Between a pool cleaner's rear tube and its hose, one part must carry a turning hose joint and admit pool water when a regulator opens. Distances run toward the hose from the rear tube's flange, 52.6 mm across. A spigot 44.6 mm across stands out 8.5 mm from it, with two opposite barbs, at top and bottom, 12 mm wide and 0.85 mm high, whose square faces lie at 3.

The regulator's sliding sleeve, 40 mm across, must find its seat at 9; its nose, 28 mm across, reaches to 12. The hose joint has a 29 mm journal that enters as far as 15, with a ring 33 mm across fixed on it from 16 to 26, and a 1 mm washer 42.6 mm across on its outside.

The whole flow, 3.8 m³/h, may come in here. The hose turns endlessly and can pull with 150 N. Expect sun and chlorine, and 30,000 a year.

Seat, water inlet and bearing have to share one axis, so a single ASA moulding holds all three. It parts at its mouth. Three slides form the ports and one window, and a fourth forms the other window.

The collar is 28.5 mm long and snaps over the barbs. At 150 N they bear with 150 / (2 × 12 × 0.7) = 9 MPa. Inside stands a hub of 33.5 mm bore, whose thinned end at 9 mm is the regulator's seat. A gallery round it brings water from ten ports in the upper half. They total about 280 mm², so the whole flow enters at 3.8 m/s. That costs about 0.2 bar, which a test must confirm is acceptable.

A 2.2 mm web closes the hose's end. Its hole leaves the journal 0.25 mm of radial play, and the ring behind it can't pull through. The washer runs on its outer face.

The part in FreeCAD (millimetres):

```python
"""Swivel collar. z runs toward the hose, with the rear tube's flange at z = 430; x points up."""

import math
import FreeCAD as App
import Part
from FreeCAD import Vector

BARB_W = 12
JACKET_S = (427, 439)
TAPER_END = 438.5
SNAP_R = 22.3
SNAP_S = (433, 437)
COLLAR_S, COLLAR_R, COLLAR_BAND_R, COLLAR_BAND_S = (430, 458.5), (24.7, 24.3), (25.9, 25.3), (432.5, 436)
PORT_S, PORT_W, PORTS, PORT_PITCH = (441.5, 447.5), 5.4, 10, 19.5  # over the collar's upper half
HUB_R, COLLAR_WEB = (16.75, 18.6), 2.2
JOURNAL_R = 14.5

AXIS = Vector(0, 0, 1)


def polar(radius, degrees):
    return radius * math.cos(math.radians(degrees)), radius * math.sin(math.radians(degrees))


def outline(corners):
    """A closed wire in the xz plane through corners (x, z) or (x, z, radius)."""
    points = [Vector(corner[0], 0, corner[1]) for corner in corners]
    bends = []
    for k, corner in enumerate(corners):
        point, radius = points[k], corner[2] if len(corner) > 2 else 0
        if not radius:
            bends.append((point,))
            continue
        a = (point - points[k - 1]).normalize()
        b = (points[(k + 1) % len(points)] - point).normalize()
        half = a.getAngle(b) / 2
        leg = radius * math.tan(half)
        middle = point + (b - a).normalize() * (radius / math.cos(half) - radius)
        bends.append((point - a * leg, middle, point + b * leg))
    edges = []
    for bend, following in zip(bends, bends[1:] + bends[:1]):
        if len(bend) == 3:
            edges.append(Part.Arc(*bend).toShape())
        edges.append(Part.LineSegment(bend[-1], following[0]).toShape())
    return Part.Wire(edges)


def revolved(corners):
    """A section (radius, z) turned about the z axis."""
    return Part.Face(outline(corners)).revolve(Vector(0, 0, 0), AXIS, 360)


def port_cutters(aim):
    """The ports that lie nearest to the bearing aim; their walls run that way."""
    bearings = [(k - (PORTS - 1) / 2) * PORT_PITCH - aim for k in range(PORTS)]
    places = [polar(COLLAR_R[0] - 1, bearing) for bearing in bearings if abs(bearing) < 45]
    gallery = Part.makeCylinder(HUB_R[1] + 2, COLLAR_S[1] - COLLAR_S[0], Vector(0, 0, COLLAR_S[0]))
    cutters = []
    for x, y in places:
        width = PORT_W * x / COLLAR_R[0]
        port = Part.makeBox(30, width, PORT_S[1] - PORT_S[0], Vector(0, y - width / 2, PORT_S[0]))
        port = port.makeFillet(0.5, [e for e in port.Edges if e.BoundBox.XLength > 15])
        cutters.append(port.cut(gallery).rotated(Vector(0, 0, 0), AXIS, aim))
    return cutters


def collar_window(reach=30):
    """For a barb of the rear tube"""
    return Part.makeBox(reach - (SNAP_R - 2), BARB_W + 0.4, SNAP_S[1] - SNAP_S[0] + 0.3,
                        Vector(SNAP_R - 2, -BARB_W / 2 - 0.2, SNAP_S[0] - 0.1))


(s0, s1), bore, web = COLLAR_S, SNAP_R + 0.15, COLLAR_S[1] - COLLAR_WEB
collar = revolved([
    (bore + 0.6, s0), (COLLAR_BAND_R[0], s0), (COLLAR_BAND_R[0] - 0.05, COLLAR_BAND_S[0]), (COLLAR_BAND_R[1], COLLAR_BAND_S[0]),
    (COLLAR_BAND_R[1] - 0.05, COLLAR_BAND_S[1]), (COLLAR_R[0], COLLAR_BAND_S[1]), (COLLAR_R[1], s1, 0.8),
    # The swivel's bearing, the hub whose end is the regulator's seat, and the gallery round it
    (JOURNAL_R + 0.7, s1), (JOURNAL_R + 0.25, s1 - 0.4), (JOURNAL_R + 0.25, web), (HUB_R[0] - 0.1, web), (HUB_R[0] + 0.1, JACKET_S[1]), (HUB_R[0] + 0.6, JACKET_S[1]),
    (HUB_R[1] - 0.1, JACKET_S[1] + 1.2), (HUB_R[1] + 0.1, web, 0.6), (bore - 0.3, web, 0.6), (bore - 0.05, TAPER_END), (bore + 0.05, s0 + 0.8),
])
collar = collar.cut([port for aim in (-90, 0, 90) for port in port_cutters(aim)])
collar = collar.cut([collar_window().rotated(Vector(0, 0, 0), AXIS, angle) for angle in (0, 180)])

result = collar.removeSplitter()
Part.show(result)
```
